A rack card is locked by pushing and turning this part with a flat screwdriver.

- Datum: the panel's front face, on the axis; "behind" is into the rack.
- It runs in a plastic guide: bore 2.85 mm up to a floor 0.8 mm in front, then a cup of 5.0 mm bore with its mouth 6.5 mm in front.
- A cross pin, 1.5 x 6 mm, is pressed through it 5.5 mm behind the datum.
- The rail's back is 5.0 mm behind. The end must find its way into a slot 4 mm wide.
- A spring, 4.7 mm outside and 3.5 mm inside, stands on the cup's floor and needs 5.2 mm of length at rest.
- Inward stroke: 1.1 mm, then a firm stop on the floor.
- Loads: 15 N spring force; up to 60 N if someone pulls a locked card.
- The rack door is 16 mm in front.
- 400 a year, for repeated use in dry air.

The driver slot takes the wear, so the stud is 42CrMo4, turned from bar, slotted, cross-drilled, hardened and tempered, then nickel-plated against rust.

The shank is 2.7 mm, which leaves 0.15 mm of play in the guide. The 1.5 mm cross hole leaves about 1.9 mm² of steel there; 60 N gives 32 MPa.

The head's underside lies 6.0 mm in front, which gives the spring its 5.2 mm. The head is 4.8 mm in diameter and 2.8 mm high. At rest it already sits 0.5 mm inside the cup, so it is guided from the start. Its slot is 1 mm wide and 1 mm deep.

Below the head a 3.2 mm neck passes through the spring with 0.15 mm to spare all round. It ends 1.1 mm short of the cup's floor and, being wider than the bore, stops the stroke there.

The tip reaches 9 mm behind the face and narrows over 2.5 mm to a 1 mm flat, so it leads into the rail's slot.

The part in CadQuery (millimetres):

```python
"""Stud."""

from math import sqrt
import cadquery as cq

SPIGOT_L = 5.5
CUP_FLOOR = 0.8
STUD_HEAD_D, STUD_TOP, STUD_HEAD_H, SHANK_D, STUD_TIP = 4.8, -8.8, 2.8, 2.7, 9
POINT_R, POINT_D, DRIVE_W, DRIVE_DEPTH, STUD_CHAMFER = 4, 1, 1, 1, 0.4
NECK_D, PUSH = 3.2, 1.1
PIN_D = 1.5
PIN_Z = SPIGOT_L
POINT_L = sqrt(POINT_R ** 2 - (POINT_R - (SHANK_D - POINT_D) / 2) ** 2)
UNDER_HEAD = STUD_TOP + STUD_HEAD_H
NECK_END = -CUP_FLOOR - PUSH

head_r = STUD_HEAD_D / 2
stud = (
    cq.Workplane("XZ")
    .moveTo(0, STUD_TOP)
    .lineTo(head_r - STUD_CHAMFER, STUD_TOP)
    .lineTo(head_r, STUD_TOP + STUD_CHAMFER)
    .lineTo(head_r, UNDER_HEAD)
    .lineTo(NECK_D / 2, UNDER_HEAD)
    .lineTo(NECK_D / 2, NECK_END)
    .lineTo(SHANK_D / 2, NECK_END)
    .lineTo(SHANK_D / 2, STUD_TIP - POINT_L)
    .tangentArcPoint((POINT_D / 2, STUD_TIP), relative=False)
    .lineTo(0, STUD_TIP)
    .close()
    .revolve(360, (0, 0), (0, 1))
)
drive = (
    cq.Workplane("XY", origin=(0, 0, STUD_TOP))
    .rect(2 * STUD_HEAD_D, DRIVE_W)
    .extrude(DRIVE_DEPTH)
)
pin_hole = (
    cq.Workplane("YZ", origin=(0, 0, PIN_Z))
    .circle(PIN_D / 2)
    .extrude(SHANK_D, both=True)
)

result = stud.cut(drive).cut(pin_hole)
```
